A bevel gear at a robot's wrist overhangs the end of a 40 mm shaft. This part carries that shaft's two bearings, and is fitted into the iron wrist from behind as a finished unit.

Distances are from the part's rear face, forward.

- Wrist: a 130 mm recess from 5 to 14, then a 96 mm bore to 56, then a rough bore of 90 mm. The recess's floor has four M6 threads on a 112 mm circle.
- Forearm tube behind: a 130 mm recess that must centre on the same part, free from −1 to 5.
- Bearings: 40 × 68 × 15 mm, at 70 to 85 and at 201 to 216. The first goes in from behind with the shaft.
- A 56 mm coupling turns inside, up to 64.
- Load: 2.3 kN across the shaft at 271, plus 0.6 kN of thrust.
- The gear must run true.
- 150 a year.

Gear and bearings are easiest to set on a bench, so I make one long sleeve that holds them and drops into the wrist. A 130 mm flange, 14 mm thick, fills both recesses and centres wrist and forearm on each other. In front of it, a 96 mm register 40 mm long keeps the sleeve straight. Four M6 screws hold the flange, their heads sunk.

The rear bore stays at 68 mm from the open end to the first bearing's shoulder, so shaft and bearing pass in together and the 56 mm coupling has 6 mm round it. The bore is 0.01 mm tight on the bearing all the way, so the sleeve is first warmed to 80 °C, which opens it by 0.047 mm. Between the seats the bore is 60 mm.

The gear's 2.3 kN acts 217 mm beyond the register: about 500 N m. A sleeve of 82 mm over a 68 mm bore takes that at 18 MPa, and clears the rough bore by 4 mm.

It is turned from thick-walled C45 tube. The register is ground first. The bearing seats open to opposite ends, with the narrower bore between them, so each is then ground from its own end, with the register clocked to run within 0.01 mm. That keeps the gear true.

CAD program (FreeCAD, mm):

```python
"""Cartridge."""

import math
import FreeCAD as App
import Part
from FreeCAD import Vector

LEAD_IN = 0.5
SNUG = 0.01  # of bearing rings
SLIDE = 0.05
CLEARANCE = {3: 3.4, 4: 4.5, 5: 5.5, 6: 6.6, 8: 9, 10: 11, 12: 13.5, 16: 17.5}
COUNTERBORE = {5: 10, 6: 11, 8: 15, 10: 18, 12: 20, 16: 26}


def polar(radius, angle):
    return radius * math.cos(math.radians(angle)), radius * math.sin(math.radians(angle))


def ring_of(radius, count, start=0):
    return [polar(radius, start + 360 * k / count) for k in range(count)]


def spin(profile):
    """Revolves corners (radius, height) about the Z axis."""
    points = [Vector(r, 0, z) for r, z in profile]
    face = Part.Face(Part.makePolygon(points + points[:1]))
    return face.revolve(Vector(0, 0, 0), Vector(0, 0, 1), 360)


CARTRIDGE_FLANGE = (130, 14)
CARTRIDGE_PILOT = (96, 40)
CARTRIDGE_BEARING = (40, 68, 15)

# ISO 4762 screws; grip: the thickness that they pass through
size, grip = 6, 7
spots = ring_of(56, 4, 45)

length = 216
flange = (CARTRIDGE_FLANGE[0] - SLIDE) / 2
flange_end = CARTRIDGE_FLANGE[1]
pilot = (CARTRIDGE_PILOT[0] - SLIDE) / 2
pilot_end = flange_end + CARTRIDGE_PILOT[1]
body = 82 / 2
seat = (CARTRIDGE_BEARING[1] - SNUG) / 2
bore = 60 / 2

# each proud corner broken
outside = [
    (flange - LEAD_IN, 0),
    (flange, LEAD_IN),
    (flange, flange_end - LEAD_IN),
    (flange - LEAD_IN, flange_end),
    (pilot, flange_end),
    (pilot, pilot_end - LEAD_IN),
    (pilot - LEAD_IN, pilot_end),
    (body, pilot_end),
    (body, length - LEAD_IN),
    (body - LEAD_IN, length),
]
inside = [
    (seat + LEAD_IN, 0),
    (seat, LEAD_IN),
    (seat, 85),
    (bore + LEAD_IN, 85),
    (bore, 85 + LEAD_IN),
    (bore, 201 - LEAD_IN),
    (bore + LEAD_IN, 201),
    (seat, 201),
    (seat, length - LEAD_IN),
    (seat + LEAD_IN, length),
]
piece = spin(outside + inside[::-1])

# clearance holes, with the heads sunk into the flange from below
bearing_face = flange_end - grip
cuts = []
for x, y in spots:
    cuts.append(Part.makeCylinder(CLEARANCE[size] / 2, flange_end + LEAD_IN + 1, Vector(x, y, -1)))
    cuts.append(Part.makeCylinder(COUNTERBORE[size] / 2, bearing_face + 1, Vector(x, y, -1)))

result = piece.cut(cuts)
Part.show(result)
```
